Each hinge of a waffle baker bolts to a sloping wall of 1.2 mm stainless sheet, and this part backs the wall up from behind. Take the hinge's reference point on the wall as datum: the wall is held by folds 62 mm below and 72 mm above it, along the slope. Four M5 studs come through at ±11 mm, 21.5 mm below and 23.5 mm above, and their nuts tighten on this part. A 50 N shove on an open lid puts a moment of 14 Nm on the studs. A control board hangs 20 mm behind the sheet, on posts of 9 mm diameter at ±44 mm. Two go into each baker, 4,000 a year.

The wall must not flex each time a lid hits its stop. The 14 Nm is carried to the folds as a pair of forces, 14 / 0.135 = 104 N each. The bending is greatest at the upper studs, 49 mm from the fold: 5.1 Nm.

A channel folded from 1.5 mm stainless 304, 50 mm wide and 14 mm deep, sees about 33 MPa there, with the two holes taken off its web. It is 126 mm long and ends about 4 mm short of each fold, clear of the bend radii.

Its web is spot-welded to the sheet, and the legs point into the cabinet, 6 mm short of the board. At 50 mm it also passes between the board's posts. The four holes are 6 mm for M5 studs, so that a bracket still goes on if the weld is slightly off. The part is laser-cut, folded twice and tumbled.

The model, in CadQuery:

```python
"""Wall stiffener."""

import cadquery as cq

CHANNEL_W, CHANNEL_H, CHANNEL_T = 50, 14, 1.5  # width, depth and sheet thickness
WALL_CHANNEL = (-58, 68)
STUD_X = 11
STUD_S = (-21.5, 23.5)
STUDS = [(x, s) for x in (-STUD_X, STUD_X) for s in STUD_S]
STUD_CLEAR = 6


def channel(start, end, holes=()):
    length, middle = end - start, (start + end) / 2
    inside = (
        cq.Workplane("XY", origin=(0, middle, CHANNEL_T))
        .box(CHANNEL_W - 2 * CHANNEL_T, length, CHANNEL_H, centered=(True, True, False))
        .edges("|Y and <Z")
        .fillet(CHANNEL_T)
    )
    part = (
        cq.Workplane("XY", origin=(0, middle, 0))
        .box(CHANNEL_W, length, CHANNEL_H, centered=(True, True, False))
        .edges("|Y and <Z")
        .fillet(2 * CHANNEL_T)
        .cut(inside)
    )
    if holes:
        part = part.cut(
            cq.Workplane("XY").pushPoints(holes).circle(STUD_CLEAR / 2).extrude(CHANNEL_T)
        )
    return part


result = channel(*WALL_CHANNEL, STUDS)
```
